- End wall of a welded stand under a wafer stage. It braces the stand crosswise, yet fitters must reach in past it to the wiring.
- Datum: middle of its lower edge, on the stand's shelf; y across, z up. It meets the legs' faces at y ±270 and the underside of the stand's top at z 453.
- The wiring lies between two long walls, whose inner faces are at y -205 and 214. They end 53 mm behind this plate.
- A mains cable and a stop cable come down outside at y -103 and enter through one M20 x 1.5 gland, 24 mm across flats, close under the top.
- It stores the transport screws while the stage works: two M8 x 130 with 24 mm washers, two M4 x 35 with 12 mm sleeves.
- Road load: 7.6 kN sideways at the stand's top, shared with the far end wall.
- Clean room. 25 a year.

A full wall would brace best but would shut off the wiring. I made the plate an arch, 438 mm wide and 383 mm high. Its sides at y ±219 lie outside both long walls' inner faces, so the whole width between them is open to a fitter.

What remains works as a frame: two strips 51 mm wide, welded along the legs, and a lintel 70 mm deep under the stand's top. Radii of 20 mm join them, because a sharp inner corner would gather the stress of the sideways load.

The lintel also takes the threads, all at half its height. The gland's M20 hole leaves 25 mm of steel above and below, and 8 mm of plate gives it five turns. The M8 threads are 40 mm apart, which leaves 16 mm between the washers.

The plate is S235, 8 mm thick, laser-cut and tapped. The arch is deburred because arms and cables pass through it. It is powder coated with the weldment, its threads masked.

The part in CadQuery (millimetres):

```python
"""Portal plate. Open, so that the wiring between the long walls can be reached.

Drawn lying flat: the stand's y (across) runs along X here, and its z (up) along Y.
"""

import cadquery as cq

FOOT_T = 20
LEVELLER_H = 43
LEG_Y = 345
LEG_W = 150
LEG_H = 505
LEG_Z = FOOT_T + LEVELLER_H
STAND_TOP_Z = LEG_Z + LEG_H
BAY_Y = LEG_Y - LEG_W / 2
SHELF_Z = 107
SHELF_T = 8
WALL_Z = SHELF_Z + SHELF_T
WALL_H, WALL_T = STAND_TOP_Z - WALL_Z, 8
PORTAL_Y, LINTEL_H = 219, 70
PANEL_Y = -103
LINTEL_Z = STAND_TOP_Z - LINTEL_H / 2
PARKED = {8: (40, 80), 4: (120, 150)}  # the transport screws of X and Y, while the stage works
GLAND_M = 20

opening = (
    cq.Workplane("XY")
    .box(2 * PORTAL_Y, WALL_H - LINTEL_H, WALL_T, centered=(True, False, False))
    .edges("|Z and >Y")
    .fillet(20)
)

plate = (
    cq.Workplane("XY")
    .box(2 * BAY_Y, WALL_H, WALL_T, centered=(True, False, False))
    .cut(opening)
    .faces(">Z")
    .workplane(origin=(0, 0, 0))
    .pushPoints([(PANEL_Y, LINTEL_Z - WALL_Z)])
    .hole(GLAND_M)
)
for m, places in PARKED.items():
    plate = (
        plate.faces(">Z")
        .workplane(origin=(0, 0, 0))
        .pushPoints([(y, LINTEL_Z - WALL_Z) for y in places])
        .hole(m)
    )

result = plate
```
